Two of these, one on each side, form the inner frame of a small airplane's fuselage and hang its battery and payload from the wing tube; at 4 g each takes 60 N. From the wing's leading edge (aft) and the belly (up), in mm, a 14 mm wing tube passes at (92, 147.5), an 8 mm tube slides through at (155, 142), and the wing's leads with their 22 x 8 connector at (118, 145). Tabs of 18 x 3 arrive lying flat from the battery floor at -68, -28 and 12, height 37.5, and from the deck at -45, 12, 95 and 150, height 114.5; upright ones come from two walls, at 29.5 (heights 66 and 94) and 184.5 (heights 95 and 122). Each plate's outer face is glued to the foam fuselage, in a room with corners at (-104, 25), (30, 25), (116, 33), (196, 82), (196, 142), (171, 146), (39, 147), (20, 146), (-5, 138) and (-104, 134), less 1.2 mm all round for the foam's draft; from 39 to 171 it is open upward, under a hatch. The yearly need is 6,000.

Tabs, tubes and leads all pass straight through a flat face, so a laser-cut sheet does the whole job. I choose 3 mm plywood: light, stiff, and easy to glue to tabs and tube. The outline is the same for left and right, so one drawing serves both.

The plate hangs on the wing tube, where 60 N over 14 x 3 mm is only 1.4 MPa. That hole is 14.4 mm, for glue. The rear tube's is 8.6 mm, so that it can slide through. A 26 x 11 mm window passes the wing leads.

Slots are 0.2 mm larger than the tabs each way, so the frame squares itself up before the glue sets.

With so little stress, four large windows take out weight. Their 10 mm corner radii avoid sharp notches, and the strips between them are 8 mm or wider, the widest where the front wall is tabbed in.

The part in build123d (millimetres):

```python
"""Side plate. Its x runs aft from the wing's leading edge (y in the names below), its y up from the belly (z below). It hangs on the wing tube and carries floor, deck and the two walls (formers)."""

from build123d import *

SLIP = 0.2
PLY = 3
SPAR_Y = 92
SPAR_Z = 147.5
SPAR_D = 14
REAR_TUBE_Y = 155
REAR_TUBE_Z = 142
REAR_TUBE_D = 8
PLUG_Y = 118
PLUG_Z = 145
PLUG_SIZE = (22, 8)
FORMER_Y, REAR_FORMER_Y = 28, 183  # front faces of the two walls of the payload bay
FLOOR_Z, DECK_Z, FRAME_FRONT, FRAME_REAR = 36, 113, -88, 192
FLOOR_TABS, DECK_TABS, FORMER_TABS, REAR_FORMER_TABS, TAB = (-68, -28, 12), (-45, 12, 95, 150), (66, 94), (95, 122), 18
SIDE_WINDOWS = [(-56, 77, 48, 58), (-1, 77, 44, 58), (68, 74, 56, 62), (137, 89, 66, 34)]  # y, z, length, height

with BuildPart() as plate:
    with BuildSketch():
        Polygon((FRAME_FRONT, 28), (30, 28), (116, 36), (FRAME_REAR, 82), (FRAME_REAR, 138), (167, 142), (165, 152), (132, 157), (104, 159),
                (80, 159), (45, 143), (20, 142), (-5, 134), (FRAME_FRONT, 131), align=None)
        for y, z, d in ((SPAR_Y, SPAR_Z, SPAR_D + 2 * SLIP), (REAR_TUBE_Y, REAR_TUBE_Z, REAR_TUBE_D + 3 * SLIP)):
            with Locations((y, z)):
                Circle(d / 2, mode=Mode.SUBTRACT)
        with Locations((PLUG_Y, PLUG_Z + 1)):
            RectangleRounded(PLUG_SIZE[0] + 4, PLUG_SIZE[1] + 3, 2, mode=Mode.SUBTRACT)
        with Locations(*[(y, FLOOR_Z + PLY / 2) for y in FLOOR_TABS], *[(y, DECK_Z + PLY / 2) for y in DECK_TABS]):
            Rectangle(TAB + 0.2, PLY + 0.2, mode=Mode.SUBTRACT)
        with Locations(*[(FORMER_Y + PLY / 2, z) for z in FORMER_TABS], *[(REAR_FORMER_Y + PLY / 2, z) for z in REAR_FORMER_TABS]):
            Rectangle(PLY + 0.2, TAB + 0.2, mode=Mode.SUBTRACT)
        for y, z, long, high in SIDE_WINDOWS:
            with Locations((y, z)):
                RectangleRounded(long, high, 10, mode=Mode.SUBTRACT)
    extrude(amount=PLY)

result = plate.part
```
